Each side of a 375 g toy robot has one driven wheel; this is the rigid part under the tyre. 400,000 a year.

Datum: the wheel's middle plane on the axle, positive outward.
- Axle: 3 mm, stepping down to a 2.8 mm seat at −2.6 mm and ending at 3.2 mm. A straight knurl, raised 0.08 mm on the diameter, runs from −2.1 to 2.6 mm.
- A bearing nose, 7.8 mm wide, comes from inside as far as −3.0 mm.
- Tyre: soft, 60 mm outside and 9 mm wide. Its bore is 53.8 mm relaxed, with a groove 0.8 mm deep and 3.2 mm wide at its mouth.

The drive gives at most 60 mN m. Reckon with 10 N down on the wheel, and with sideways knocks. The outer face is in plain view and should hide the axle's end.

ABS matches the task: light loads, a visible face and a knurl that must bite. It is injection moulded, parted on the rim's ridge, where the tyre hides the line.

The rim is 55 mm across, so the tyre stretches by 1.2 mm and grips. A ridge 0.8 mm high fills the tyre's groove and keeps it from walking off sideways.

The bore is 2.76 mm on the 2.8 mm seat, and the raised knurl carries the torque. The hub is 6.4 mm across, which leaves 1.8 mm of wall to take the pressing. The wheel is pressed home until the axle's end meets the floor of the bore; the hub then stands 0.4 mm clear of the bearing nose.

The disc lies at the outer side, 1.3 mm thick, so the nose can reach in from behind and the axle's end stays covered. A 1.2 mm dish and six spokes stiffen it against sideways knocks. The spokes end at 3.25 mm, within the disc: its inner face lies at 3.2 mm next to hub and rim, and the dish's outer face at 3.3 mm. Run out to 3.4 mm, they would show in the dish as six lines, 0.1 mm proud.

The part in FreeCAD (millimetres):

```python
"""Wheel. A dished disc with spokes behind it; the ridge on its rim holds the tyre."""

import math
import FreeCAD as App
import Part
from FreeCAD import Vector

RIB_DRAFT = 0.6
LEAD_IN = 0.3
WHEEL_X = 41.0
WHEEL_WIDTH = 9.0
AXLE_Z = (12.8, 44.2)
WHEEL_SEAT_D = 2.8  # the axle's stepped-down seat, measured without its knurl
RIM_R = 27.5
RIM_RIDGE = 0.8
WHEEL_WALL = 1.3
WHEEL_DISH = 1.2
WHEEL_HUB_R = 3.2
WHEEL_HUB_END = -2.6  # from the wheel's middle
WHEEL_SPOKES = 6

UP = Vector(0, 0, 1)


def tan(degrees):
    return math.tan(math.radians(degrees))


def rect(u0, u1, v0, v1, z):
    return Part.makePolygon([Vector(u0, v0, z), Vector(u1, v0, z), Vector(u1, v1, z), Vector(u0, v1, z), Vector(u0, v0, z)])


def outline(corners):
    """Lines and arcs round the (radius, height, bend) corners."""
    points, bends = [Vector(u, 0, v) for u, v, _ in corners], []
    for k, p in enumerate(points):
        r = corners[k][2]
        if not r:
            bends.append((p,))
            continue
        a, b = (p - points[k - 1]).normalize(), (points[(k + 1) % len(points)] - p).normalize()
        turn = a.getAngle(b)
        run = r * math.tan(turn / 2)
        bends.append((p - a * run, p + (b - a).normalize() * (r / math.cos(turn / 2) - r), p + b * run))
    edges = []
    for bend, following in zip(bends, bends[1:] + bends[:1]):
        if len(bend) == 3:
            edges.append(Part.Arc(*bend).toShape())
        if (following[0] - bend[-1]).Length > 1e-6:
            edges.append(Part.LineSegment(bend[-1], following[0]).toShape())
    return edges


def profile(corners):
    return Part.Face(Part.Wire(outline(corners)))


def turned(z, points):
    """A round feature from (radius, distance) points, about the Z axis from z upward."""
    section = Part.Face(Part.makePolygon([Vector(r, 0, z + h) for r, h in points + points[:1]]))
    return section.revolve(Vector(0, 0, 0), UP, 360)


def socket_hole(z, depth, d):
    """A plain hole with a lead-in, from its mouth inward."""
    return turned(z, [(0, -0.05), (d / 2 + LEAD_IN + 0.05, -0.05), (d / 2, LEAD_IN), (d / 2, depth), (0, depth)])


half, rim, back = WHEEL_WIDTH / 2, RIM_R, WHEEL_WIDTH / 2 - WHEEL_WALL
disc = profile([(0, WHEEL_HUB_END, 0), (WHEEL_HUB_R, WHEEL_HUB_END, 0), (WHEEL_HUB_R + 0.15, back, 0.5), (8, back, 0), (9.3, back - WHEEL_DISH, 0),
                (22.2, back - WHEEL_DISH, 0), (23.5, back, 0),
                (rim - WHEEL_WALL - 0.1, back, 0.5), (rim - WHEEL_WALL + 0.1, -half, 0), (rim - 0.08, -half, 0), (rim, -1.6, 0), (rim + RIM_RIDGE, -0.8, 0),
                (rim + RIM_RIDGE, 0.8, 0), (rim, 1.6, 0),
                (rim - 0.08, half, 0.5), (22.8, half, 0.8), (21.5, half - WHEEL_DISH, 0.8), (10, half - WHEEL_DISH, 0.8), (8.7, half, 0.8), (0, half, 0)])
disc = disc.revolve(Vector(0, 0, 0), UP, 360)

top = back + 0.05  # ends below the dish's outer face
grow = (top + 2) * tan(RIB_DRAFT)
spoke = Part.makeLoft([rect(WHEEL_HUB_R - 0.6, rim - 1, -0.5, 0.5, -2),
                       rect(WHEEL_HUB_R - 0.6 - grow, rim - 1 + grow, -0.5 - grow, 0.5 + grow, top)], True, True)
spokes = [spoke.rotated(Vector(0, 0, 0), UP, 360 * k / WHEEL_SPOKES) for k in range(WHEEL_SPOKES)]

wheel = disc.multiFuse(spokes).removeSplitter()
wheel = wheel.cut(socket_hole(WHEEL_HUB_END, AXLE_Z[1] - WHEEL_X - WHEEL_HUB_END, WHEEL_SEAT_D - 0.04))

result = wheel.removeSplitter()
Part.show(result)
```
